- Catches electronic components that failed inspection, dropped by a vacuum nozzle straight above.
- Parts: 10.2 x 4.6 x 3.5 mm, up to 0.3 g, sensitive to static. Whatever touches them must conduct or dissipate.
- Heights from the table's top: a part's underside comes down to 121.5 mm before release. The empty nozzle then rises to 133 mm.
- The table has a round seat on the nozzle's axis, 40.5 mm across and 2 mm deep.
- Neighbouring units leave a radius of 25 mm free round the axis. The turret's disc hangs 165 mm above the table and reaches 11 mm past the axis; between the rotator and the feed motor there is room to slide the cup out from under it. The taping unit's cables come up through the table 43 mm straight out from the axis, so the way out bears towards the rotator.
- Room for 200 rejects, which is 6.25 % of a 3,200-part loading (32 tubes of 100).
- The operator takes it out by hand to empty it, with the machine stopped and no tools. It must not tip easily when touched.
- One per machine, 40 machines a year, in a clean, dry hall.

The operator lifts this cup out by hand, so it simply stands in the table's seat. Its 40 mm outside leaves 0.25 mm all round. It is 120 mm high and ends 118 mm above the table, 3.5 mm under the lowest part. With the nozzle up there are 15 mm above the rim, enough to lift the cup out of the 2 mm seat and slide it out from under the turret, between the rotator and the cables.

The bore is 36 mm across and 90 mm deep, or 91,600 mm³. A part fills 164 mm³. If loose parts fill half the space, about 280 fit; that is to be tested.

The floor is 30 mm thick and holds nearly two thirds of the cup's 160 g. This puts the centre of mass at 37 mm instead of some 56 mm with a 2 mm floor, so the loose cup is harder to tip.

Bare aluminium conducts, as the parts require. The cup is turned and bored from 6061 bar.

The model, in CadQuery:

```python
"""Reject cup. Z = 0 is its underside, 2 mm below the table's top."""

import cadquery as cq

CUP_BORE = 36
CUP_FLOOR = 30

cup = (
    cq.Workplane("XY")
    .circle(40 / 2)
    .extrude(120)
    .edges("%CIRCLE")
    .chamfer(0.5)
    .faces(">Z")
    .workplane()
    .hole(CUP_BORE, 120 - CUP_FLOOR)
)

result = cup
```
